We need 200,000 a year of the inner frame that holds a button pusher together. Datum: middle of the housing's underside, x right, y back, z up. The housing's room is 31.5 mm square at y = -16 and widens by 0.5° a side to the back; two 1.7 mm screws join them at x = ±10, z = 3.6.

Along x lie a CR2 cell (15.6 by 27 mm, at y = 7.8, z = 9.4, put in from the back between two sprung contacts 7 mm wide), a motor (10 by 8 mm, at y = 4.66, z = 23.96, back end at x = -10.4) and a 2.4 mm shaft (y = -5.4, z = 18) with an 11 mm wide sensor on its left end. Two posts of the gearbox end at x = -5.1, 6.55 mm above and below that shaft. The arm's flange, 1.4 mm thick, slides at y = -14.75 to -13.35, out to x = -6, with up to about 11 N at an end. At rest it spans z = 11.6 to 28; it travels 3.3 mm up and 8.7 mm down, and the ends of the arm's slot in the housing's front lie 0.3 mm beyond. A board rests at z = 31.25. The back cover has two snap arms, 2.8 mm wide at z = 19.9, which come in along the bay's ends and must catch at y = 9.1. Five leads, 0.5 and 0.6 mm thick, come down from the board and need holding side by side above the cell; one of them goes on to the right contact.

One nylon moulding can be cradle, guide, bearing and board carrier, and keeps their positions in one tool. PA6 is tough enough for snap hooks and runs well with grease. The mould parts at a 1.2 mm cheek at x = -4.6, and one slide from the back forms the whole cell bay, which therefore opens by 0.5° a side.

The bay has 8.1 mm radius, 0.3 mm more than the cell. Ribs on the end walls stop the cell's can in a knock, so that it can't crush the contacts. A channel ahead of the cell hides the housing screws.

A thick rail carries the flange's groove with 0.1 mm of play on each face. The shaft's bore is 2.5 mm, and shallow counterbores centre on the posts, so shaft and gearbox line up before the screws go in. Claws hold the motor's back, pads key the sensor, and two hooks snap over the board.

CAD program (CadQuery, mm):

```python
"""Frame."""

import math
import cadquery as cq

DRAFT = 0.5  # degrees
TAPER = math.tan(math.radians(DRAFT))
PLAY = 0.1  # between housing pieces
LEAD_IN = 0.3
PLATE = 1.2  # inner walls
RIB = 1.0
CUBE = 34.5
HALF = CUBE / 2
FRONT_WALL = 1.2
SIDE_WALL = 1.5  # at the front; the draft thins it to 1.2
FRONT = -HALF + FRONT_WALL
ROOM_R = 0.8
STROKE = 12.0
RISE = 3.3
OVERRUN = 0.3  # from the firmware's limits, which are set on test, to the slot's ends
CHEEK_X = 4.6  # inner faces of frame and gear case
SLIDER_BOTTOM = 11.6
FLANGE_Y, FLANGE_T, FLANGE_X, FLANGE_TOP = -14.75, 1.4, 6.0, 28.0
GUIDE_FRONT, GUIDE_BACK, GUIDE_X = FRONT + 0.15, -12.1, 7.2
GUIDE_BOTTOM, GUIDE_TOP = SIDE_WALL + PLAY, CUBE - SIDE_WALL - PLAY
FINE_M = 0.3
LAST_M = 0.4
MOTOR_Z = 9
PINION_Z = 10
WHEEL_Z = 30
OUTPUT_Z = 24
RACK_W = 5.6
JOURNAL_D = 2.4
RUN = 0.1


def beside(centre, distance, angle):
    return centre[0] + distance * math.cos(math.radians(angle)), centre[1] + distance * math.sin(math.radians(angle))


OUTPUT = (-5.4, 18.0)
PIN_2_WAY, PIN_1_WAY, MOTOR_WAY = 105, 0, -6  # from each axis to the next
PIN_2 = beside(OUTPUT, LAST_M * (OUTPUT_Z + PINION_Z) / 2, PIN_2_WAY)
PIN_1 = beside(PIN_2, FINE_M * (WHEEL_Z + PINION_Z) / 2, PIN_1_WAY)
MOTOR = beside(PIN_1, FINE_M * (WHEEL_Z + MOTOR_Z) / 2, MOTOR_WAY)
CASE_FLOOR = CHEEK_X + PLATE
BEARING_WALL = 1.1
BEARING_X = RACK_W / 2 + 0.15  # the bearings' ends beside the rack pinion
POST_REACH, POST_PILOT = 6.55, 0.5
POSTS = [(OUTPUT[0], OUTPUT[1] + way * POST_REACH) for way in (-1, 1)]
CLEAR_D = 1.9
BOSS_R = 1.8
FRAME_SCREW_X, FRAME_SCREW_Z = 10.0, 3.6
MOTOR_D = 10.0
MOTOR_FLATS = 8.0
MOTOR_L = 15.0
CLAW_W, CLAW_LIP, CLAW_END = 5.0, 0.9, CHEEK_X - MOTOR_L - 2 * PLAY
SENSOR_W = 11.0
SENSOR_T = 2.1
CELL = (7.8, 9.4)
BAY_R, BAY_HALF, CRADLE_T = 8.1, 14.6, 1.15
CRADLE_END, CRADLE_TOP = 7.0, 18.2
CHANNEL_Y, CHANNEL_TOP = -7.4, 5.6  # the channel ahead of the cell takes the frame's screws
CHANNEL_FRONT = CHANNEL_Y - CRADLE_T
UPRIGHT_Y, FRAME_BACK, CHEEK_TOP = 10.8, 15.9, 29.0
WIRE_HOLE, WIRE_HOLE_D = (-2.6, 8.5), 1.6
CLIP_X, CLIP_BACK, CLIP_FLOOR, CLIP_GAP, CLIP_BARB = -11.6, 10.0, 18.7, 1.1, 0.6  # five leads lie side by side in the frame's clip
CONTACT_W = 7.0
MINUS_STOP, PLUS_STOP = -13.8, 12.8  # the ribs' faces; they take the longest can of IEC CR15H270, and its pole passes between them
STOP_GAP, STOP_W, STOP_END = CONTACT_W + 2 * PLAY, 1.5, 13.0
TAG_W = 2.4
SLIT_T = 0.3
SNAP_Z = 19.9
SNAP_W = 2.8
CATCH_Y, CATCH_TOP = 9.1, SNAP_Z + SNAP_W / 2  # the frame's ledges
FLARE, FLARE_L = 0.5, 1.4  # the frame's lead-in for the snap arms
BOARD_T = 0.8
BOARD_Z = 31.25  # the face with the parts, which looks down
BOARD_KEY_L, BOARD_HOOK = 2.0, 0.6
BOARD_KEY_Y = UPRIGHT_Y + BOARD_KEY_L / 2


def side(x):
    """The workplane (y, z) at x; it looks to the right."""
    return cq.Workplane("YZ", origin=(x, 0, 0))


def across(y):
    """The workplane (-x, z) at y; it looks to the back."""
    return cq.Workplane(cq.Plane(origin=(0, y, 0), xDir=(-1, 0, 0), normal=(0, 1, 0)))


def span(u0, u1, v0, v1):
    """A rectangle's corners, for polyline."""
    return [(u0, v0), (u1, v0), (u1, v1), (u0, v1)]


def drafted(outline, amount, angle=DRAFT):
    """An outline extruded with the moulds' draft, so that it shrinks on its way; its sides are true planes and cones."""
    solid = outline.extrude(abs(amount), taper=angle)
    return solid if amount > 0 else solid.mirror(outline.plane.zDir, outline.plane.origin)


def wall_at(y):
    """The thickness of the shell's floor, roof and sides at y."""
    return SIDE_WALL - (y - FRONT) * TAPER


def shell_room(play=0.0):
    """The shell's inside, less a play."""
    wall = wall_at(HALF) + play
    outline = cq.Sketch().rect(CUBE - 2 * wall, CUBE - 2 * wall).vertices().fillet(ROOM_R + SIDE_WALL - wall)
    return drafted(across(HALF).center(0, HALF).placeSketch(outline), FRONT - HALF)


def flatted(x, radius, height):
    """A circle about the motor's axis at x, cut flat below and above."""
    v = height / 2
    u = math.sqrt(radius**2 - v**2)
    return (
        side(x)
        .center(*MOTOR)
        .moveTo(-u, -v)
        .lineTo(u, -v)
        .threePointArc((radius, 0), (u, v))
        .lineTo(-u, v)
        .threePointArc((-radius, 0), (-u, -v))
        .close()
    )


def motor_outline(x, play=0.0):
    return flatted(x, MOTOR_D / 2 + play, MOTOR_FLATS + 2 * play)


def guide_outline(x):
    """The thick front rail of a cheek (y, z)."""
    corner = 2 * LEAD_IN
    return side(x).polyline([
        (GUIDE_FRONT, GUIDE_BOTTOM + corner), (GUIDE_FRONT + corner, GUIDE_BOTTOM), (GUIDE_BACK, GUIDE_BOTTOM),
        (GUIDE_BACK, GUIDE_TOP), (GUIDE_FRONT + corner, GUIDE_TOP), (GUIDE_FRONT, GUIDE_TOP - corner),
    ]).close()


def groove():
    """The slider's left groove with its lead-in; its ends lie past the slot's, so the arm meets its slot first."""
    bottom, top = SLIDER_BOTTOM + RISE - STROKE - OVERRUN - PLAY, FLANGE_TOP + RISE + OVERRUN + PLAY
    front, back = FLANGE_Y - PLAY, FLANGE_Y + FLANGE_T + PLAY
    room = side(-CHEEK_X).polyline(span(front, back, bottom, top)).close().extrude(CHEEK_X - FLANGE_X - PLAY)
    mouth = side(-CHEEK_X).polyline(span(front - LEAD_IN, back + LEAD_IN, bottom - LEAD_IN, top + LEAD_IN)).close()
    return room.union(drafted(mouth, -LEAD_IN, 45))


def cradle_outline(x):
    """The outside of the cell's cradle and the channel ahead of it (y, z)."""
    radius, top = BAY_R + CRADLE_T, CHANNEL_TOP + CRADLE_T
    meet = CELL[0] - math.sqrt(radius**2 - (CELL[1] - top) ** 2)
    return (
        side(x)
        .moveTo(CHANNEL_FRONT, 0)
        .lineTo(CELL[0], 0)
        .lineTo(CELL[0], CELL[1] + radius)
        .threePointArc((CELL[0] - radius, CELL[1]), (meet, top))
        .lineTo(CHANNEL_FRONT, top)
        .close()
    )


def between_walls():
    """The room between the frame's end walls, which open to the back with the draft."""
    corners = [(way * (BAY_HALF + y * TAPER), y) for way, y in ((-1, -HALF), (1, -HALF), (1, CUBE), (-1, CUBE))]
    return cq.Workplane("XY", origin=(0, 0, -2)).polyline(corners).close().extrude(CUBE + 2)


def cell_stops():
    """Ribs along both end walls, above and below the contacts, with a lead-in at the back."""
    section = (
        across(CHANNEL_Y)
        .pushPoints([(0, CELL[1] + way * (STOP_GAP + STOP_W) / 2) for way in (-1, 1)])
        .rect(CUBE, STOP_W)
    )
    stops = drafted(section, FRAME_BACK - CHANNEL_Y)
    # the can's room
    minus, plus = ([(x + way * (y - CELL[0]) * TAPER, y) for y in (-HALF, STOP_END)] + [(way * (BAY_HALF + 2 * PLAY), FRAME_BACK)]
                   for way, x in ((-1, MINUS_STOP), (1, PLUS_STOP)))
    return stops.cut(cq.Workplane("XY").polyline([*plus, *reversed(minus)]).close().extrude(CUBE))


def bay_room():
    """The cell's bay, the screw channel and the room between the uprights; it opens to the back."""
    room = side(0).pushPoints([CELL]).circle(BAY_R).extrude(HALF, both=True)
    room = room.union(
        side(0)
        .polyline([
            (CHANNEL_FRONT - 1, -2), (CUBE, -2), (CUBE, CUBE), (UPRIGHT_Y, CUBE), (UPRIGHT_Y, CLIP_FLOOR),
            (CRADLE_END, CLIP_FLOOR), (CRADLE_END, CHANNEL_TOP + (CRADLE_END - CHANNEL_Y) * TAPER * 1.2),
            (CHANNEL_Y, CHANNEL_TOP), (CHANNEL_Y, GUIDE_BOTTOM), (CHANNEL_FRONT - 1, GUIDE_BOTTOM),
        ])
        .close()
        .extrude(HALF, both=True)
    )
    room = room.union(  # screw holes
        across(CHANNEL_Y)
        .pushPoints([(-FRAME_SCREW_X, FRAME_SCREW_Z), (FRAME_SCREW_X, FRAME_SCREW_Z)])
        .circle(CLEAR_D / 2)
        .extrude(-CRADLE_T - PLAY)
    )
    room = room.union(  # slits for the contacts' tags
        across(0)
        .pushPoints([(-BAY_HALF, CELL[1]), (BAY_HALF, CELL[1])])
        .rect(2 * SLIT_T, TAG_W + PLAY)
        .extrude(CELL[0] - BAY_R - CRADLE_T - PLAY)
    )
    room = room.intersect(between_walls()).cut(cell_stops())
    # lead-in for the cover's snap arms
    wall = BAY_HALF + (FRAME_BACK - FLARE_L) * TAPER
    return room.union(
        cq.Workplane("XY", origin=(0, 0, CRADLE_TOP))
        .polyline([
            (-wall, FRAME_BACK - FLARE_L), (wall, FRAME_BACK - FLARE_L), (wall + FLARE, FRAME_BACK), (wall + FLARE, CUBE),
            (-wall - FLARE, CUBE), (-wall - FLARE, FRAME_BACK),
        ])
        .close()
        .extrude(CUBE - CRADLE_TOP)
    )


def catch_room():
    """The room between the ledges that the cover catches on."""
    room = side(0).polyline(span(CATCH_Y, FRAME_BACK, CRADLE_TOP, CATCH_TOP)).close().extrude(HALF, both=True)
    return room.intersect(between_walls())


def motor_pocket():
    return drafted(motor_outline(-CHEEK_X, PLAY), CLAW_END + CHEEK_X)


def motor_lead_in(x, way, play):
    """The chamfer at the mouth of a seat for the motor, which lies that way from x."""
    return drafted(motor_outline(x, play + LEAD_IN), way * (LEAD_IN + PLAY), 45)


claw_r = MOTOR_D / 2 + PLAY + RIB

# cradle, drafted both ways from the cheek
frame = drafted(cradle_outline(-CHEEK_X), -HALF + CHEEK_X).union(drafted(cradle_outline(-CHEEK_X), HALF + CHEEK_X))

for corners in (  # end walls, ledges, uprights and the board's keys
    span(CATCH_Y, FRAME_BACK, CRADLE_TOP, CATCH_TOP),
    span(CRADLE_END, FRAME_BACK, 0.5, CRADLE_TOP),
    span(UPRIGHT_Y, FRAME_BACK, CRADLE_TOP, BOARD_Z),
    span(UPRIGHT_Y, UPRIGHT_Y + BOARD_KEY_L, BOARD_Z, CUBE),
):
    frame = frame.union(side(0).polyline(corners).close().extrude(HALF, both=True))
frame = frame.intersect(shell_room(PLAY)).cut(catch_room())

# cheek
frame = frame.union(
    side(-CHEEK_X).polyline(span(GUIDE_BACK, CRADLE_END, GUIDE_BOTTOM, CHEEK_TOP)).close().extrude(-PLATE)
)
frame = frame.union(motor_outline(-CHEEK_X, RIB + PLAY / 2).extrude(-PLATE))
frame = frame.cut(bay_room())

# hooks on the keys snap over the board
key, over = BAY_HALF + BOARD_KEY_Y * TAPER, BOARD_Z + BOARD_T + PLAY / 2
hook = (
    across(UPRIGHT_Y)
    .polyline([(key + PLAY, over), (key + PLAY, over + RIB), (key - BOARD_HOOK, over + LEAD_IN), (key - BOARD_HOOK, over)])
    .close()
    .extrude(BOARD_KEY_L)
)
frame = frame.union(hook).union(hook.mirror("YZ"))

# the leads' clip: its back, a shelf over the cell, and a barbed finger
frame = frame.union(
    side(-CHEEK_X).polyline(span(CRADLE_END, CLIP_BACK, CLIP_FLOOR, MOTOR[1])).close().extrude(-PLATE)
)
frame = frame.union(
    side(-CHEEK_X).polyline(span(CRADLE_END, CLIP_BACK, CELL[1] + BAY_R, CLIP_FLOOR)).close().extrude(CLIP_X + CHEEK_X)
)
under = CLIP_FLOOR + CLIP_GAP
frame = frame.union(
    across(CLIP_BACK)
    .polyline([
        (CASE_FLOOR, under), (-CLIP_X - RIB, under), (-CLIP_X - RIB, under - CLIP_BARB), (-CLIP_X, under),
        (-CLIP_X, under + RIB), (CASE_FLOOR, under + RIB),
    ])
    .close()
    .extrude(CATCH_Y - CLIP_BACK)
)

frame = frame.union(guide_outline(-CHEEK_X).extrude(CHEEK_X - GUIDE_X)).cut(groove())

# claws round the motor's back
frame = frame.union(drafted(flatted(-CASE_FLOOR, claw_r - PLAY / 2, CLAW_W), CLAW_END - RIB + CASE_FLOOR))
frame = frame.cut(motor_pocket()).cut(motor_lead_in(-CHEEK_X, -1, PLAY))
frame = frame.cut(side(CLAW_END).pushPoints([MOTOR]).circle(MOTOR_D / 2 - CLAW_LIP).extrude(-RIB))

# screw pads, which also key the sensor
frame = frame.union(
    side(-CASE_FLOOR)
    .pushPoints(POSTS)
    .rect(2 * (CLEAR_D / 2 + RIB), 2 * (CLEAR_D / 2 + RIB))
    .extrude(-SENSOR_T)
    .cut(side(-CASE_FLOOR).pushPoints([OUTPUT]).rect(SENSOR_W, SENSOR_W + PLAY).extrude(-SENSOR_T))
    .cut(side(-CASE_FLOOR).pushPoints([OUTPUT]).rect(CLEAR_D, 2 * POST_REACH).extrude(-SENSOR_T))
)

# bearing
frame = frame.union(
    side(-CHEEK_X).pushPoints([OUTPUT]).circle((JOURNAL_D + RUN) / 2 + BEARING_WALL).extrude(CHEEK_X - BEARING_X)
)
frame = (
    frame.copyWorkplane(side(-BEARING_X))
    .pushPoints([OUTPUT])
    .cskHole(JOURNAL_D + RUN, JOURNAL_D + RUN + 2 * 0.2, 90, CASE_FLOOR - BEARING_X)
)
frame = (
    frame.copyWorkplane(side(-CHEEK_X))
    .pushPoints(POSTS)
    .cboreHole(CLEAR_D, 2 * (BOSS_R - 0.03), POST_PILOT, PLATE + SENSOR_T)
)

# way for the plus lead
frame = frame.copyWorkplane(side(-CHEEK_X)).pushPoints([WIRE_HOLE]).hole(WIRE_HOLE_D, PLATE)

result = frame
```
